- Holds the camera on top of a small racing quadcopter. 500 a year.
- Datum: craft's centre, x forward, z = 0 at the mount's seat.
- Seat: rubber O-rings on four M3 screws, on a 20 mm square. Nuts 5.5 mm across flats clamp from above; the screws leave 1.6 mm for the mount.
- Below: a circuit board at z = -1.2, with parts up to 1.4 mm high in its middle.
- Camera: two upright boards, 14 mm wide, 12 mm tall and 4.4 mm deep together. They reach 5.5 mm below the lens axis. The lens holder in front is 8.6 mm square. A shield behind is 5.6 mm wide and 1.4 mm thick, its top 5 mm above the lens axis.
- Lens axis: tilted up 20 degrees, leaving the front board at x = 0.8, z = 9.9.
- Propellers sweep to 19.5 mm from the centre, along the screws' diagonals.
- The camera weighs 3.6 g with its aerial. It goes in and out by hand, and must not rattle.

A tilted pocket with a spring catch would need a complicated mould, too much for 500 a year. Sintered PA12 needs none, and the catch is nearly as strong across its layers as along them.

Four arms, 6.2 mm wide, reach the screws and end 17.2 mm from the centre, clear of the propellers. Their feet are 1.6 mm thick for the nuts. The middle arches up by 1.2 mm, which leaves 1 mm over the board's parts.

The pocket has 1.3 mm cheeks and 0.2 mm of play, with a flared mouth to guide the camera in. Sharp ribs stand further in than the play, to crush and take up the rattle. Sintering can leave the pocket 0.2 mm too wide, and side ribs only 0.05 mm further in would then leave the camera 0.1 mm loose. They stand 0.15 mm further in: the 13.7 mm between them becomes 13.9 mm at worst, which still grips the 14 mm boards; any that come out too tight are pared with a knife. For the ribs at the foot 0.05 mm is enough, as the catch presses the camera forward, away from them. The front is open over 10 mm for the lens holder.

Behind, a catch 5.6 mm wide tapers from 2 to 1.1 mm and snaps over the shield. Its sloped barb presses the camera forward and down with 0.3 mm of preload, and lets go to a firm pull.

The model, in CadQuery:

```python
"""Camera mount.

The solid has z = 0 at its seat. DECK, FC_Z, MOUNT_Z, CAM_Z and CHEEK_TOP count from the floor that the craft stands on.
"""

import math
import cadquery as cq

SHEET = 2
KEEL = 4                      # underside of the craft's frame plate, from the floor
DECK = KEEL + SHEET           # top of the frame plate, which carries the screws' spacers
STACK, STACK_HOLE = 20, 3.2                               # 20 x 20 M3 micro stack
SPACER_H = 4
ORING_SET = 1.2
FC_T = 1
FC_Z = DECK + SPACER_H + ORING_SET
MOUNT_Z, MOUNT_T = FC_Z + FC_T + ORING_SET, 1.6
CAM_X, CAM_Z, CAM_TILT = 0.8, 23.3, 20
CAM_W = 14
CAM_FOOT = -5.5
CAM_BOARD = 0.8
CAM_DEPTH = 4.4
MOUNT_ARM_W, MOUNT_CENTRE, MOUNT_R = 6.2, 17, 4
CHEEK_T, CHEEK_TOP, FINGER_FRONT, FINGER_BACK, FRONT_GAP, BACK_GAP = 1.3, 24.2, 1.6, 1.5, 10, 12
CROWN_H, CROWN_R, VAULT_H, RAMP = 1, 11.2, 1.2, 2         # the middle arches over the board's parts, which stay 1 clear
CAM_PLAY, MOUTH, MOUTH_H = 0.2, 0.8, 2                    # the pocket's play, and its lead-in all round
FOOT_RIB_H, SIDE_RIB_H = 2.5, 4.5                         # sharp ribs take up that play
FOOT_CRUSH, SIDE_CRUSH = 0.05, 0.15                       # they stand so much further in; a sintered pocket can be 0.2 too wide
SHIELD_T = 1.4
SHIELD_Z = (-3, 5)
CATCH_W, CATCH_ROOT, CATCH_TIP, BARB, BARB_H = 5.6, 2, 1.1, 0.4, 2   # snaps over the shield, and lets go to a pull
PRELOAD = 0.3                                             # the barb's slope presses the camera forward and down
UP = (True, True, False)
CAMERA = cq.Location((CAM_X, 0, CAM_Z), (0, 1, 0), -CAM_TILT)
STACK_R = STACK / math.sqrt(2)


def crush_rib(height, crush):
    """A sharp rib that stands along z on a wall at x = 0, and runs out at its top."""
    proud = CAM_PLAY + crush
    sections = [
        cq.Wire.makePolygon([(tip, 0, z), (tip - 0.4, 0.4, z), (tip - 0.4, -0.4, z)], close=True)
        for z, tip in ((0, proud), (height - 1, proud), (height, 0))
    ]
    return cq.Solid.makeLoft(sections, True)


end = STACK_R + MOUNT_ARM_W / 2
seat, tall, tilt = cq.Location((0, 0, -MOUNT_Z)) * CAMERA, 40, math.radians(CAM_TILT)
face, ledge, foot = -CAM_DEPTH - SHIELD_T, SHIELD_Z[1], CAM_FOOT - MOUNT_T
deep, wide = CAM_DEPTH + CAM_PLAY, CAM_W + 2 * CAM_PLAY
foot_rib, side_rib = crush_rib(FOOT_RIB_H, FOOT_CRUSH), crush_rib(SIDE_RIB_H, SIDE_CRUSH)

camera = cq.Workplane(cq.Plane(seat))
pocket_floor = seat * cq.Location((0, 0, CAM_FOOT))
pocket = cq.Workplane(cq.Plane(pocket_floor))

block = FINGER_FRONT + deep + FINGER_BACK
cradle = (
    camera.moveTo(FINGER_FRONT - block / 2, 0)
    .box(block, wide + 2 * CHEEK_T, tall)
    .intersect(cq.Workplane().box(tall, tall, CHEEK_TOP - MOUNT_Z, centered=UP))
    .edges("not <Z")
    .fillet(0.5)
)

mouth = cq.Workplane()
for z, more in ((CHEEK_TOP - 1.5 * MOUTH_H, -MOUTH / 2), (CHEEK_TOP, MOUTH)):
    x = CAM_X - deep / 2 / math.cos(tilt) - (z - CAM_Z) * math.tan(tilt)
    mouth = mouth.copyWorkplane(cq.Workplane("XY", origin=(x, 0, z - MOUNT_Z))).rect(
        (deep + 2 * more) / math.cos(tilt), wide + more
    )

cradle = (
    cradle.cut(mouth.loft())
    .cut(pocket.moveTo(-deep / 2, 0).box(deep, wide, tall, centered=UP))
    .cut(pocket.box(tall, FRONT_GAP, tall, centered=UP))
    .cut(pocket.moveTo(-tall / 2, 0).box(tall, BACK_GAP, tall, centered=UP))
)
for side in (1, -1):
    back = cq.Location((-deep, side * (BACK_GAP + CAM_W) / 4, 0))
    cheek = cq.Location((-CAM_BOARD / 2, side * wide / 2, 0), (0, 0, 1), -side * 90)
    cradle = cradle.union(foot_rib.moved(pocket_floor * back)).union(side_rib.moved(pocket_floor * cheek))

# frees the catch down to the plate
cradle = cradle.cut(camera.moveTo(-deep - tall / 2, 0).box(tall, CATCH_W + 1.4, tall))

leaf, reach = face - CAM_PLAY, PRELOAD + BARB
catch = (
    cq.Workplane("XZ")
    .polyline([
        (leaf - CATCH_ROOT, foot),
        (leaf, foot),
        (leaf, ledge - PRELOAD - CAM_PLAY),
        (face + reach, ledge + BARB),
        (face - reach, ledge + BARB_H),
        (leaf - CATCH_TIP, ledge + BARB_H),
    ])
    .close()
    .extrude(CATCH_W / 2, both=True)
)
cradle = cradle.union(catch.val().moved(seat))

arms = (
    cq.Workplane()
    .box(2 * end, MOUNT_ARM_W, MOUNT_T + CROWN_H, centered=UP)
    .edges("|Z")
    .fillet(MOUNT_ARM_W / 2 - 0.1)
)
part = (
    cq.Workplane()
    .box(MOUNT_CENTRE, MOUNT_CENTRE, MOUNT_T + CROWN_H, centered=UP)
    .union(arms.rotate((0, 0, 0), (0, 0, 1), 45))
    .union(arms.rotate((0, 0, 0), (0, 0, 1), -45))
    .edges("|Z")
    .filter(lambda e: math.hypot(e.Center().x, e.Center().y) < STACK_R - MOUNT_ARM_W / 2)
    .fillet(MOUNT_R)
)

# the four feet, which the nuts hold
feet = (
    cq.Workplane("XZ")
    .polyline([
        (CROWN_R, MOUNT_T),
        (tall, MOUNT_T),
        (tall, MOUNT_T + 2 * CROWN_H),
        (CROWN_R - 2 * RAMP, MOUNT_T + 2 * CROWN_H),
    ])
    .close()
    .revolve(360, (0, 0, 0), (0, 1, 0))
)
vault = cq.Solid.makeCone(STACK_R - MOUNT_ARM_W / 2, STACK_R - MOUNT_ARM_W / 2 - RAMP, VAULT_H)
holes = cq.Workplane().rarray(STACK, STACK, 2, 2).circle(STACK_HOLE / 2).extrude(tall)

result = part.cut(feet).union(cradle).cut(vault).cut(holes)
```
